- This gear takes the torque of one planetary stage's carrier and drives the three planets of the next, in a greased wheel drive.
- Datum: the front face of the carrier disc, minus toward the planets.
- Carrier disc: sintered steel, 0 to 6 mm. It has no bearing and floats with this gear.
- Planets: glass-filled polyamide, 17 teeth, module 0.6, 20 degrees, profile shift +0.08, from -10.9 to -0.6, on a radius of 8.65 mm.
- They run in a fixed ring of 46 teeth. The stage must give about 5.2:1.
- The next carrier's face is at -11, and the motor's pinion ends at 6.7.
- Torque 1.3 N m at peak, at 490 rpm, in both directions.
- 20,000 a year.

A ratio of 5.2 with a 46-tooth ring means 46 / 4.2, so 11 teeth. That few would be undercut by a standard cutter. A profile shift of +0.38 clears it, since 0.36 is needed, and with the planets' shift it gives the 8.65 mm centre distance.

The gear is 16MnCr5, turned, hobbed, case-hardened and ground, because glass fibre in the planets wears soft steel. The toothed face is 10.8 mm long, which covers all but 0.1 mm of the planets and stays 0.2 mm off the next carrier.

The same teeth run on into the carrier as a 6 mm stub, with their tips turned down from 8.2 to 7.5 mm. They press into a toothed hole, so the torque passes through flanks and not by friction. The step at the tips stops the gear against the disc. One hobbing pass cuts both lengths.

CAD program (CadQuery, mm):

```python
"""Sun 2."""

import math
import cadquery as cq

EDGE = 0.2  # broken edges
LEAD_IN = 0.3  # chamfers that guide one piece into another
MODULE = 0.6
PRESSURE_ANGLE = 20
ROOT_ROUNDING = 0.3
STEEL_BACKLASH = 0.02
END_PLAY = 0.1

sun = 11
sun_shift = 0.38
sun_d = 8.2
stub_d = 7.5  # the sun's teeth are turned down to this where they enter the carrier behind
at = 47.5  # station of the carrier's rear face; wherever they float, the planets stay within their own ring

# the carrier behind
behind_carrier_t = 6
behind_at = 64.5


def polar(r, degrees):
    return r * math.cos(math.radians(degrees)), r * math.sin(math.radians(degrees))


def flank(teeth, shift, root_d, tip_d, backlash):
    """Points (radius, degrees from the tooth's middle) up an involute flank."""
    alpha = math.radians(PRESSURE_ANGLE)
    base = MODULE * teeth / 2 * math.cos(alpha)
    half = (math.pi / 2 + 2 * shift * math.tan(alpha) - backlash / MODULE) / teeth + math.tan(alpha) - alpha
    low, high = (math.sqrt(max((d / 2 / base) ** 2 - 1, 0)) for d in (root_d, tip_d))
    rolls = [low + (high - low) * k / 4 for k in (0, 1.5, 2.5, 3.3, 4)]
    return [(base * math.hypot(1, t), math.degrees(half - t + math.atan(t))) for t in rolls]


def toothed(teeth, shift, tip_d, backlash, z=0):
    """A gear's outline, with one tooth on +x. Below the base circle the flanks run straight to the rounded root."""
    root, rounding = MODULE * (teeth - 2.5 + 2 * shift) / 2, ROOT_ROUNDING * MODULE
    side, pitch = flank(teeth, shift, 2 * (root + rounding), tip_d, backlash), 360 / teeth
    foot, top, spread = side[0], side[-1], math.degrees(rounding / root)
    # the root's rounding, from the flank down to the root circle
    start, middle, end = (
        (root + rounding * (1 - math.sin(t)), foot[1] + spread * (1 - math.cos(t)))
        for t in (0, math.pi / 4, math.pi / 2)
    )

    gear = cq.Workplane("XY", origin=(0, 0, z)).moveTo(*polar(end[0], -end[1]))
    for k in range(teeth):
        mid = k * pitch
        rising = [polar(r, mid - a) for r, a in side]
        falling = [polar(r, mid + a) for r, a in reversed(side)]
        gear = (
            gear.threePointArc(polar(middle[0], mid - middle[1]), polar(start[0], mid - start[1]))
            .lineTo(*rising[0])
            .spline(rising[1:], includeCurrent=True)
            .threePointArc(polar(top[0], mid), falling[0])
            .spline(falling[1:], includeCurrent=True)
            .lineTo(*polar(start[0], mid + start[1]))
            .threePointArc(polar(middle[0], mid + middle[1]), polar(end[0], mid + end[1]))
            .threePointArc(polar(root, mid + pitch / 2), polar(root, mid + pitch - end[1]))
        )
    return gear.close()


face = behind_at - behind_carrier_t - at - 2 * END_PLAY
sun_r, stub_r = sun_d / 2, stub_d / 2

skin = (
    cq.Workplane("XZ")
    .polyline(
        [
            (0, -face),
            (sun_r - EDGE, -face),
            (sun_r, -face + EDGE),
            (sun_r, 0),
            (stub_r, 0),
            (stub_r, behind_carrier_t - LEAD_IN),
            (stub_r - LEAD_IN, behind_carrier_t),
            (0, behind_carrier_t),
        ]
    )
    .close()
    .revolve(360, (0, 0, 0), (0, 1, 0))
)

gear = toothed(sun, sun_shift, sun_d + END_PLAY, STEEL_BACKLASH, z=-face).extrude(face + behind_carrier_t)

result = gear.intersect(skin)
```
